Each rotor of a small quadcopter is driven through one gear stage. Design the large gear on the rotor shaft. Heights are measured down from the lower bush's underside, on the shaft axis.

- Ratio 6:1. Pinion: 9 teeth, module 0.35, 20°, profile shift +0.35, axis 11.03 mm away, from 2.3 to 5.4 mm down.
- Motor above the mesh: 8.5 mm can on the pinion's axis, face 2.0 mm down.
- Shaft end: 1.85 mm diameter, flat 0.65 mm from the axis.
- E-clip below the gear: 4 mm across, upper face 4.5 mm down.
- Bush: 4 mm outside, 2 mm bore. It takes the rotor's 0.6 N upward thrust from the gear; end float 0.3 mm.
- Housing: 10.1 mm radius at its narrowest, floor 6.2 mm down.
- 6 mN m at 6,700 rpm; 8.5 mN m if blocked. Greased.
- The gear must come off by hand once the clip is out.
- 240,000 a year.

Six times nine teeth makes 54. A profile shift of −0.35 balances the pinion's and keeps the 11.03 mm centres; the teeth are thinned by 0.12 mm for backlash. The blocked load is only 8.5 / 9.45 = 0.9 N at the teeth, so moulded acetal will do, and it slides well on bronze.

The toothed rim is 2.4 mm high and lies 0.7 mm under the motor at rest, and 0.4 mm in flight, when the thrust takes up the float. Inside it a 1 mm web with six 2.8 mm holes saves material. The clip lies sunk under the web.

A hub rises 4.2 mm from the clip to within 0.3 mm of the bush, which sets the float, and its end face carries the thrust. The 1.9 mm bore has a flat 0.03 mm clear of the shaft's, so the gear slides off. Teeth, hub and bore lie in one mould half to run true. The gate has its own pad beside the hub, with a second pad opposite for balance.

The part in build123d (millimetres):

```python
"""Main gear. It slides on the shaft's flat, and the clip lies sunk under its web.

z = 0 is the gear's underside, 5.1 mm below the lower bush's, and z points up.
GEAR_Z, HUB_TOP, BUSH_Z, TUBE_BOTTOM and NECK_TOP are heights in the aircraft, where the bush's underside is at 18.5.
"""

import math
from build123d import *

DRAFT = 1.0
NECK_TOP = 40
TUBE_BOTTOM = 18.6
MODULE = 0.35
GEAR_TEETH = 54
SHIFT = 0.35
BACKLASH = 0.12
GEAR_Z = 13.4
GEAR_H = 2.4
GEAR_WEB = (0.6, 1.6)
GEAR_GATE_R = 3.2
GEAR_HOLE_R = 5.1
BUSH_D = 4
BUSH_L = 3
END_FLOAT = 0.3
BUSH_Z = (TUBE_BOTTOM - 0.1, NECK_TOP - BUSH_L)
SHAFT_D = 1.96
SHAFT_FLAT = 0.65
GEAR_BORE = 1.9
HUB_TOP = BUSH_Z[0] - END_FLOAT
CUT = Mode.SUBTRACT


def tan(angle):
    return math.tan(math.radians(angle))


def polar(r, angle):
    return r * math.cos(math.radians(angle)), r * math.sin(math.radians(angle))


def post(d, z0, z1, draft=DRAFT, mode=Mode.ADD):
    """A round post or hole, d across at z0, that narrows toward z1."""
    plane = Plane((0, 0, z0), z_dir=(0, 0, 1 if z1 > z0 else -1))
    high = abs(z1 - z0)
    add(Solid.make_cone(d / 2, d / 2 - high * tan(draft), high, plane) if draft else Solid.make_cylinder(d / 2, high, plane), mode=mode)


def prism(xs, ys, z0, z1, draft=DRAFT, r=0):
    """A block over the spans xs and ys at z0, with corners of radius r, that narrows toward z1."""
    lean, rings = abs(z1 - z0) * tan(draft), []
    for z, k in ((z0, 0), (z1, lean)):
        with BuildSketch(Plane.XY.offset(z), mode=Mode.PRIVATE) as outline:
            with Locations((sum(xs) / 2, sum(ys) / 2)):
                sizes = abs(xs[1] - xs[0]) - 2 * k, abs(ys[1] - ys[0]) - 2 * k
                RectangleRounded(*sizes, r - k) if r else Rectangle(*sizes)
        rings.append(outline.sketch.face().outer_wire())
    return Solid.make_loft(rings, ruled=True) if draft else Solid.extrude(Face(rings[0]), (0, 0, z1 - z0))


def about(size, middle=0):
    return middle - size / 2, middle + size / 2


def turned(profile, arc=360):
    """A solid of revolution about z from (radius, z) corners."""
    return Solid.revolve(Face(Wire.make_polygon([(r, 0, z) for r, z in profile])), arc, Axis.Z)


def teeth(count, shift, thinned, addendum=1.0):
    """Involute teeth of 20 degrees, one of them on +x."""
    pitch = MODULE * count / 2
    base, tip, root = polar(pitch, 20)[0], pitch + MODULE * (addendum + shift), pitch - MODULE * (1.25 - shift)
    involute = lambda r: math.tan(a := math.acos(base / r)) - a
    half = lambda r: math.degrees((math.pi / 2 + 2 * shift * tan(20)) / count - thinned / (2 * pitch) + involute(pitch) - involute(max(r, base)))
    start, edges = max(root, base), []
    for k in range(count):
        at = lambda r, side, tooth=k: polar(r, 360 * tooth / count + side * half(r))
        for side in (-1, 1):
            edges.append(Edge.make_three_point_arc(at(start, side), at((start + tip) / 2, side), at(tip, side)))
            if root < base:
                edges.append(Edge.make_line(at(root, side), at(base, side)))
        edges += [Edge.make_line(at(tip, -1), at(tip, 1)), Edge.make_line(at(root, 1), at(root, -1, k + 1))]
    face = Face(Wire(edges))
    return face if face.normal_at().Z > 0 else -face


def shaft_flat(reach, z0, z1):
    """What lies beyond the shaft's flat, which is that far from the axis."""
    return prism((reach, reach + 1), about(SHAFT_D), z0, z1, 0)


rim, (low, high), top, bore = MODULE * (GEAR_TEETH / 2 - 1.25 - SHIFT) - 1, GEAR_WEB, HUB_TOP - GEAR_Z, GEAR_BORE / 2
with BuildPart() as part:
    extrude(teeth(GEAR_TEETH, -SHIFT, BACKLASH), GEAR_H)
    post(2 * rim, GEAR_H, high, 2, CUT)
    post(2 * rim, 0, low, 2, CUT)
    add(turned([(0, high), (2.3, high), (2.25, top - 0.4), (BUSH_D / 2 - 0.15, top), (0, top)]))  # the hub bears on the lower bush in flight
    with PolarLocations(GEAR_GATE_R, 2, 90):  # a pad for the gate, and one to balance it
        post(1.8, low, 0, 10)
    with PolarLocations(GEAR_HOLE_R, 6):
        post(2.8, 0, GEAR_H, 0, CUT)
    add(turned([(0, 0), (bore, 0), (bore, top - 0.2), (bore + 0.2, top), (0, top)]), mode=CUT)
    add(shaft_flat(SHAFT_FLAT + 0.03, low, top - 0.5))

result = part.part
```
